The front cover of a robot's hull keeps rain off the battery, while the payload stands directly above it on six studs. It carries no load itself. Origin on the hull's middle plane, 580 mm behind its front, y rearward.

- It lies in a recess: walls at x = ±298.5, nose at y = -578. The rear cover begins at y = 30.
- M6 nuts with spacer heads, 13 mm across: x = 0, ±139, ±278 at y = -557, -470, -230, 10; x = ±278 also at y = -350 and -110.
- A 5 mm foam gasket lies on the deck below. Its holes for the studs are 19.5 mm, so it grips them and keeps the rain out there. The spacer heads stand 3.5 mm above the deck, so they set its squeeze.
- Studs of 20 mm diameter at x = ±200, y = -470, -230, 10. The payload's base plate rests on them, 6 mm above the spacer heads.

The cover is fixed by M6 button-head screws, heads 3.3 mm high, and is lifted out by hand. 200 a year.

Height decides this part. Between spacer heads and base plate there are 6 mm, and the screw heads take 3.3. A 2 mm sheet leaves 0.7 mm; a 3 mm sheet would lift the payload off its studs.

I use aluminium 5052: the lid weighs about 1.9 kg, against 5.5 in steel, and it comes out by hand. The nuts are never more than 139 mm apart along the edge, so 2 mm presses the foam down between them.

The outline is 591 x 603 mm with 6 mm corners. It stays 3 mm clear of the walls and nose, and ends at y = 28, 2 mm short of the rear cover. No finger enters these gaps, so the rear cover comes off first; a flat blade then raises the free rear edge from the foam until a hand can grip it.

The 24 screw holes are 7 mm, and the six stud holes 22 mm, or 1 mm clear all round. Both allow for a welded hull that isn't exact.

It is laser-cut. The outline is chamfered by 0.3 mm on both faces for the hands, and the sheet is powder coated all over.

The part in CadQuery (millimetres):

```python
"""Lid."""

import cadquery as cq

HULL_X = 300
SHEET = 2
WALL_T = 1.5
EDGE_BREAK = 0.3  # the chamfer on cut edges that a hand meets
NOSE_Y = -580
INSIDE_X = HULL_X - WALL_T
TUBES_Y = (-470, -230, 10)  # the tubes under the deck that carry the rows of studs: the payload stands forward, so that the laden vehicle doesn't rear on its 30 degree slope
PAYLOAD_X = 200
PAYLOAD_D = 20
LID_T = 2
LID_GAP = 3
LID_SCREW_X, LID_SCREW_Y = 278, -557
SEAM_Y = 29
SEAM = 2
SCREW_ROW = [j * LID_SCREW_X / 2 for j in range(-2, 3)]
LID_SCREWS = [(x, y) for y in (LID_SCREW_Y, *TUBES_Y) for x in SCREW_ROW] + [(s * LID_SCREW_X, (a + b) / 2) for a, b in zip(TUBES_Y, TUBES_Y[1:]) for s in (-1, 1)]
PAYLOAD_AT = [(s * PAYLOAD_X, y) for y in TUBES_Y for s in (-1, 1)]
WIDE_M6 = 7

DECK_FRONT = NOSE_Y + SHEET

front = DECK_FRONT + LID_GAP
back = SEAM_Y - SEAM / 2

result = (
    cq.Workplane("XY", origin=(0, (front + back) / 2, 0))
    .box(2 * (INSIDE_X - LID_GAP), back - front, LID_T, centered=(True, True, False))
    .edges("|Z")
    .fillet(6)
    .faces("<Z or >Z")
    .edges()
    .chamfer(EDGE_BREAK)
    .faces(">Z")
    .workplane(origin=(0, 0, 0))
    .pushPoints(LID_SCREWS)
    .hole(WIDE_M6)
    .pushPoints(PAYLOAD_AT)
    .hole(PAYLOAD_D + 2)
)
```
